A toy robot's thumb, opened and shut by a child's finger. It must swing 45°, stop firmly at both ends and stay where it is left.

Datum is the pivot, a 2 mm steel pin across the palm. Two lugs hold it, with inner faces 7.0 mm apart, 3.5 mm each side of the middle. A rubber ring of 2 mm bore and 1 mm cord goes on the pin beside one lug and gives the friction when squeezed to 0.66 mm.

The palm has a flat pad 1.7 mm from the pivot's axis, reaching 3.5 mm toward the fingertips and 4.9 mm toward the wrist. A slot between the lugs clears an eye of up to 6 mm diameter. The curled fingers' inner face is about 21 mm from the pivot, and the shut thumb should end just short of it.

There is no load beyond the child's push. Dark, indoor, two per robot: 120,000 a year.

The pad can stop the thumb both ways if the thumb has two flats, one on each side of the pin. Shut, its neck lies on the end of the pad toward the fingertips. Opened by 45°, a heel that reaches 4.6 mm from the pivot lands on the end toward the wrist. Both flats lie 1.68 mm from the axis, so they meet the pad at 1.7 mm.

It is a single injection moulding in black ABS, drawn along the pivot. The bore then runs in the direction of draw and needs no side core. The gate is at the tip.

The eye is 5.6 mm across with a 2.1 mm bore. On one side it ends 2.89 mm from the middle, beside the ring. On the other it reaches 3.45 mm and runs against the lug, where the ring presses it. That leaves 7.0 − 2.89 − 3.45 = 0.66 mm for the ring. A face at 3.5 − 0.66 = 2.84 mm would suit only a thumb that stays centred: with the eye against the lug, the ring would have 0.71 mm, 0.05 mm too much.

The thumb is 18 mm long from the pivot and up to 9 mm wide, so its tip stops about 3 mm short of the fingers.

The part in CadQuery (millimetres):

```python
"""Thumb. It lies shut on the palm's pad; when it is opened, its heel lands on the pad's other end.
The pivot is not at the origin: it runs along y at x = -8.4, z = -57.3. The palm lies toward +x, the fingertips toward -z."""

import math
import cadquery as cq

DRAFT = 0.8  # degrees, on eye, heel and neck
FLANK_DRAFT, END_DRAFT = 0.035, 0.02  # slopes of the body's flanks and ends
THUMB = [(-75.3, -7.6, -5, 2), (-74, -9, -5, 3.5), (-70, -11.2, -6.9, 4.5), (-66, -11.7, -7.4, 4.5), (-62, -11.2, -7, 3.3), (-58.5, -10.6, -7, 2.9)]
THUMB_CORNER, THUMB_FULL = 0.55, 0.64
THUMB_AT, THUMB_OPEN, THUMB_EYE_D, THUMB_EYE_W = (-8.4, -57.3), 45, 5.6, 6.9
THUMB_PAD_X = -6.7
THUMB_PAD = (-60.8, -52.4)
THUMB_BORE = 2.1
THUMB_SQUEEZED = 0.66


def flowing(rows, step=0.2):
    """Close rows on curves that pass through the given ones and never overshoot them."""
    rates = [[(v - u) / (b[0] - a[0]) for u, v in zip(a, b)] for a, b in zip(rows, rows[1:])]
    inner = [[2 * p * q / (p + q) if p * q > 0 else 0 for p, q in zip(a, b)] for a, b in zip(rates, rates[1:])]
    slopes, out = [rates[0], *inner, rates[-1]], []
    for a, b, p, q in zip(rows, rows[1:], slopes, slopes[1:]):
        h = b[0] - a[0]
        count = max(round(h / step), 2)
        for t in (i / count for i in range(count)):
            out.append([(1 + 2 * t) * (1 - t) ** 2 * u + t * (1 - t) ** 2 * h * m + t * t * (3 - 2 * t) * v + t * t * (t - 1) * h * n for u, v, m, n in zip(a, b, p, q)])
    return out + [list(rows[-1])]


def spaced(rows, pitch):
    """Rows at even distances along the surface."""
    run = [0]
    for a, b in zip(rows, rows[1:]):
        run.append(run[-1] + math.hypot(b[0] - a[0], max(abs(b[i] - a[i]) for i in (1, 2, 3))))
    count, out = max(round(run[-1] / pitch), 5), []
    for s in (run[-1] * i / count for i in range(count + 1)):
        k = min(sum(r <= s for r in run), len(rows) - 1)
        t = (s - run[k - 1]) / (run[k] - run[k - 1])
        out.append([u + (v - u) * t for u, v in zip(rows[k - 1], rows[k])])
    return out


def arch(row, tilt, lean, foot):
    """The curve of one half section; its flanks lean in for draft and start at the height foot."""
    station, low, high, top = row
    mid, half = (low + high) / 2, (high - low) / 2
    shoulder, inset = top * (1 - THUMB_CORNER), half * THUMB_CORNER
    corners = [(low, shoulder), (low + inset, top), (high - inset, top), (high, shoulder)]
    between = [(low, foot), *(((a[0] + b[0]) / 2, (a[1] + b[1]) / 2) for a, b in zip(corners, corners[1:])), (high, foot)]
    poles = [(m[0] + (c[0] - m[0]) * THUMB_FULL, m[1] + (c[1] - m[1]) * THUMB_FULL) for k, c in enumerate(corners) for m in between[k:k + 2]]
    poles = [(mid + (u - mid) * (1 - min(lean / half, 0.4 / top) * h), h) for u, h in (between[0], *poles, between[-1])]
    poles = [cq.Vector(u, -h, station + tilt * h) for u, h in poles]
    # the curve passes midway between the inner poles, along the line that joins them
    pairs = list(zip(poles[2:8:2], poles[3:8:2]))
    points = [poles[0], *((a + b) * 0.5 for a, b in pairs), poles[-1]]
    tangents = [(poles[1] - poles[0]) * 3, *((b - a) * 1.5 for a, b in pairs), (poles[-1] - poles[-2]) * 3]
    return cq.Edge.makeSpline(points, tangents, parameters=[0.0, 1.0, 2.0, 3.0, 4.0], scale=False)


def sculpted(rows, pitch=3.5, foot=0.4):
    """The -y half of a smooth body through rows of station, low, high and top,
    drafted from the seam and reaching a little past it."""
    rows = spaced(flowing(rows), pitch)
    first, last, wires = rows[0][0], rows[-1][0], []
    for k, row in enumerate(rows):
        a, b = rows[max(k - 1, 0)], rows[min(k + 1, len(rows) - 1)]
        steep = min(math.hypot(1, max(abs(b[1] - a[1]), abs(b[2] - a[2])) / (b[0] - a[0])), 3)
        share = (row[0] - first) / (last - first)
        curve = arch(row, END_DRAFT * (1 - 2 * share), FLANK_DRAFT * steep, -foot)
        wires.append(cq.Wire.assembleEdges([curve, cq.Edge.makeLine(curve.endPoint(), curve.startPoint())]))
    return cq.Workplane(obj=cq.Solid.makeLoft(wires))


LUG_Y = THUMB_EYE_W / 2 + 0.05
RING_FACE = 2 * LUG_Y - THUMB_EYE_W / 2 - THUMB_SQUEEZED  # the ring presses the eye's other end against its lug

(x, z), flat = THUMB_AT, THUMB_PAD_X - THUMB_AT[0] - 0.02

heel_profile = (
    cq.Sketch()
    .polygon([(flat, 0), (flat, 4.6), (0.2, 4.6), (-2.2, 1.4), (-2.2, 0), (flat, 0)])
    .vertices(">Y and (not >X)")
    .fillet(0.6)
)
heel = (
    cq.Workplane("XZ")
    .placeSketch(heel_profile)
    .extrude(LUG_Y - 0.3, taper=DRAFT)
    .rotate((0, 0, 0), (0, 1, 0), -THUMB_OPEN)
    .translate((x, 0, z))
)
neck = (
    cq.Workplane("XZ")
    .polyline([(x + flat, z), (x + flat, THUMB_PAD[0] - 0.4), (x, THUMB_PAD[0] - 2.5), (x, z)])
    .close()
    .extrude(LUG_Y - 0.3, taper=DRAFT)
)
eye = cq.Workplane("XZ", origin=(x, 0, z)).circle(THUMB_EYE_D / 2).extrude(THUMB_EYE_W / 2, taper=DRAFT)

# one half up to the seam at y = 0, then its mirror image
past_seam = cq.Workplane("XY").box(100, 20, 300, centered=(True, False, True))
part = (
    sculpted(THUMB, pitch=1.5)
    .cut(past_seam)
    .union(eye)
    .union(heel)
    .union(neck)
    .mirror("XZ", union=True)
)

bore = cq.Workplane("XZ", origin=(x, 0, z)).circle(THUMB_BORE / 2).extrude(5, both=True)
ring_r, ring_length = (THUMB_EYE_D + 0.4) / 2, 5 - RING_FACE
ring = cq.Solid.makeCone(
    ring_r,
    ring_r + ring_length * math.tan(math.radians(2)),
    ring_length,
    cq.Vector(x, RING_FACE, z),
    cq.Vector(0, 1, 0),
)

result = part.cut(bore).cut(cq.Workplane(obj=ring))
```
